Trim and pitch stability of a small radio-controlled glider come from this fixed surface, which has no elevator. It sits between the tail boom and the fin.

Requirements, with y measured aft from the nose:

- The boom's seat and the fin's foot are flat and parallel, 5.3 mm apart, from y 331 to 385. Both slope 3° nose down, and the surface must hold that angle.
- The boom is about 20 mm wide at y 331 and 9 mm at y 385; the joint should follow its outline.
- The fin's tenon, 18 x 5 mm at its lower end and slightly wider above, passes through at y 347 on the centre plane.
- Area at least 0.8 dm².
- Air load up to 0.2 N, up or down; knocks from grass landings.
- 100,000 pieces a year.

At 0.2 N the air load is small, so low mass and survival of knocks decide the material: EPP beads at 60 g/l, moulded solid and parted on the chord plane.

A span of 186 mm on a 53 mm root chord gives about 0.88 dm². The section is symmetrical and 4.5 mm thick, because the angle of the seat does the trimming. Its trailing edge is 3 mm, the least that beads fill.

In the middle a flat land 5.2 mm thick follows the boom's outline. It fills the joint between boom and fin, leaving 0.1 mm for glue, and holds the 3° angle. The tenon's slot has about 0.15 mm of room on each side and the tenon's own 2° taper, so the fin drops in from above and locates the tailplane.

The slot leaves about 35 mm of chord at the centre. Half the load, 0.1 N at about 42 mm, gives 4 N·mm there, or 0.03 MPa.

The part in FreeCAD (millimetres):

```python
"""Tailplane."""

import math

import FreeCAD as App
import Part
from FreeCAD import Vector

LENGTH = 385
FOAM_DRAFT = 2
FOAM_EDGE = 3  # trailing edges, the thinnest that beads fill
FOAM_PLAY = 0.3
BODY = [(0, 1, 16.5, 18.5), (0.5, 2.5, 14, 21), (5, 6, 10, 25.5), (16, 11, 6, 31.5), (34, 16, 2.5, 38.5),
        (58, 19, -0.3, 46), (85, 19.5, 0, 52.5), (115, 19, 2, 57), (152, 18, 6, 58), (194, 16.5, 15, 56),
        (240, 14, 24, 55.5), (288, 12, 30.5, 56), (331, 10, 34, 56), (362, 7, 36.5, 55), (LENGTH, 4.5, 39.5, 53.5)]
FULLNESS = 2.2  # of the sections; 2 is an ellipse
SHARES = (0.01, 0.04, 0.1, 0.2, 0.33, 0.5, 0.7, 0.88, 1)
TAPERED = (0.24, 0.41, 0.49, 0.5, 0.5, 0.48, 0.43, 0.38, 0.34)
TAIL = [(0, 331.5, 384.5), (24, 332, 384.5), (48, 333, 383.5), (66, 334, 382.5), (79, 340, 381.5), (87, 351, 381),
        (91.5, 363, 380.5), (93, 372, 380)]
TAIL_SEAM, TAIL_Z, TAIL_THICK, TAIL_LAND = 331, 47, 4.5, 5.2
TAIL_ANGLE = 3  # nose down, about the middle of its chord; it trims the flying speed
TENON_Y, TENON_Z, TENON_LENGTH, TENON_WIDTH = 347, 40.5, 18, 5
TAIL_MIDDLE = (TAIL_SEAM + LENGTH) / 2


def fair(rows, steps=3):
    """Stations on the cubic B-splines that the rows guide, so many to a row."""
    beyond = lambda a, b: [2 * u - v for u, v in zip(a, b)]
    guide = [beyond(*rows[:2]), *rows, beyond(*rows[:-3:-1])]
    stations = []
    for k in range(len(rows) - 1):
        for t in (i / steps for i in range(steps)):
            weights = ((1 - t) ** 3, 3 * t ** 3 - 6 * t * t + 4, 3 * t * (1 + t - t * t) + 1, t ** 3)
            stations.append([sum(w * v for w, v in zip(weights, column)) / 6 for column in zip(*guide[k:k + 4])])
    return [*stations, rows[-1]]


def oval(y, half, belly, back):
    """A section of the fuselage."""
    full = lambda v: math.copysign(abs(round(v, 9)) ** (2 / FULLNESS), v)
    turns = [k * math.tau / 16 for k in range(16)]
    points = [Vector(half * full(math.sin(t)), y, (back + belly - (back - belly) * full(math.cos(t))) / 2) for t in turns]
    spline = Part.BSplineCurve()
    spline.interpolate(Points=points, PeriodicFlag=True, Parameters=[float(k) for k in range(17)])
    return Part.Wire([spline.toShape()])


def aerofoil(nose, tail, up, thick, halves, edge):
    """A section from nose to tail, with a round trailing edge of that thickness."""
    heel = tail - (tail - nose).normalize() * (edge / 2)
    blunt = edge / 2 - halves[-1] * thick
    contour = lambda side: [nose + (heel - nose) * share + up * (side * (half * thick + blunt * share ** 3))
                            for share, half in zip(SHARES, halves)]
    upper, lower, steps = contour(1), contour(-1), [math.sqrt(share) for share in SHARES]
    spline = Part.BSplineCurve()
    spline.interpolate(Points=[*upper[::-1], nose, *lower], Parameters=[*(-s for s in steps[::-1]), 0.0, *steps])
    return Part.Wire([spline.toShape(), Part.Arc(lower[-1], tail, upper[-1]).toShape()])


def rounded_rectangle(centre, width, length, corner):
    """A level outline with round corners."""
    x, y = width / 2 - corner, length / 2 - corner
    arcs = []
    for k, (dx, dy) in enumerate(((x, y), (-x, y), (-x, -y), (x, -y))):
        circle = Part.Circle(centre + Vector(dx, dy, 0), Vector(0, 0, 1), corner)
        arcs.append(Part.ArcOfCircle(circle, k * math.pi / 2, (k + 1) * math.pi / 2))
    edges = []
    for arc, following in zip(arcs, arcs[1:] + arcs[:1]):
        edges += [arc.toShape(), Part.LineSegment(arc.EndPoint, following.StartPoint).toShape()]
    return Part.Wire(edges)


def pocket(centre, width, length, corner, depth, draft=FOAM_DRAFT):
    """A block with round corners that has these sizes at its base; a positive draft narrows it away from there."""
    grow = -depth * math.tan(math.radians(draft))
    base = rounded_rectangle(centre, width, length, corner)
    end = rounded_rectangle(centre + Vector(0, 0, depth), width + 2 * grow, length + 2 * grow, corner + grow)
    return Part.makeLoft([base, end], True, True)


def skin():
    """The fuselage's whole outside; its boom gives the land its outline."""
    return Part.makeLoft([oval(*station) for station in fair(BODY)], True, False, False, 8)


def across(profile, reach=25):
    """A side view drawn out from the centre plane past both flanks."""
    return profile.translated(Vector(-reach, 0, 0)).extrude(Vector(2 * reach, 0, 0))


def tail_height(y, rise=0):
    """The tailplane's chord, or a line that much above it."""
    return TAIL_Z + rise + (y - TAIL_MIDDLE) * math.tan(math.radians(TAIL_ANGLE))


def tail_profile(floor, top):
    """The boom's end between two heights above the tailplane's chord."""
    seam = lambda rise: TAIL_SEAM - rise * math.tan(math.radians(FOAM_DRAFT))
    corners = ((seam(floor), floor), (LENGTH + 5, floor), (LENGTH + 5, top), (seam(top), top))
    points = [Vector(0, y, tail_height(y, rise)) for y, rise in corners]
    return Part.Face(Part.makePolygon(points + points[:1]))


def fin_tenon(play=0, top=TAIL_Z + TAIL_LAND):
    return pocket(Vector(0, TENON_Y, TENON_Z - play), TENON_WIDTH + play, TENON_LENGTH + play, 2, top - TENON_Z + play, -FOAM_DRAFT)


def boom_slice(floor, top):
    return across(tail_profile(floor, top)).common(skin())


def tailplane_outside():
    """Both halves, and the flat land that lies between boom and fin."""
    sections = [aerofoil(Vector(x, y0, tail_height(y0)), Vector(x, y1, tail_height(y1)), Vector(0, 0, 1), TAIL_THICK, TAPERED, FOAM_EDGE)
                for x, y0, y1 in fair(TAIL)]
    half = Part.makeLoft(sections, True, False, False, 8)
    both = half.fuse(half.mirror(Vector(0, 0, 0), Vector(1, 0, 0))).removeSplitter()
    return both.fuse(boom_slice(-TAIL_LAND / 2, TAIL_LAND / 2)).removeSplitter()


tailplane = tailplane_outside().cut(fin_tenon(FOAM_PLAY)).removeSplitter()

result = tailplane
Part.show(result)
```
